- Cushions the end of a robot elbow's swing, one for each direction: 1,000 a year.
- It sits on a steel pin, 9.9 mm in diameter, that stands 14 mm down from the outer arm's flat underside.
- The pin's axis is 59.4 mm from the elbow's axis, 14.6° off the arm's centre line.
- It meets a round steel screw head, 13 mm across, on the inner arm's centre line, 58 mm from the elbow's axis. The head overlaps the lowest 6.5 mm of the pin.
- Beside the pin are both arms' round hubs, 50 mm in radius about the elbow's axis. The inner arm's top passes 1 mm below the pin's end.
- The elbow works to 145° from stretched out; contact must come later.
- Load: 950 N from the drive's peak torque. In a crash the pin takes over.
- The pin's free end has a key socket that must stay open.
- Replaced by hand, without glue. Dry workshop.

A plain ring does all of this. It is turned, drilled and parted from polyurethane rod in one chucking, so it needs no mould.

The bore is 9.7 mm, 0.2 under the pin, so the ring stretches on and holds itself. Being open right through, it leaves the key socket free. Its 14 mm length covers the pin to the end, where the screw head strikes.

The outside is 16 mm, which leaves a wall of about 3 mm. With that size the ring meets the head at 151°, 6° past the working range; at 28.6 mm it would already touch at 145°. The hubs set a closer limit: the ring clears them by 1.4 mm, and at 18.8 mm it would touch them. The wall cushions the drive's push and is not meant to absorb a crash. Its life under repeated 950 N blows is to be tested.

The model, in CadQuery:

```python
"""Elbow bumper. A polyurethane ring, stretched over its pin.

z = 0 lies on the outer arm's underside, and z points down along the pin.
"""

import cadquery as cq

BUMPER_D = 16
BUMPER_H = 14
BUMPER_BORE = 9.7

result = (
    cq.Workplane("XY")
    .circle(BUMPER_D / 2)
    .circle(BUMPER_BORE / 2)
    .extrude(BUMPER_H)
)
```
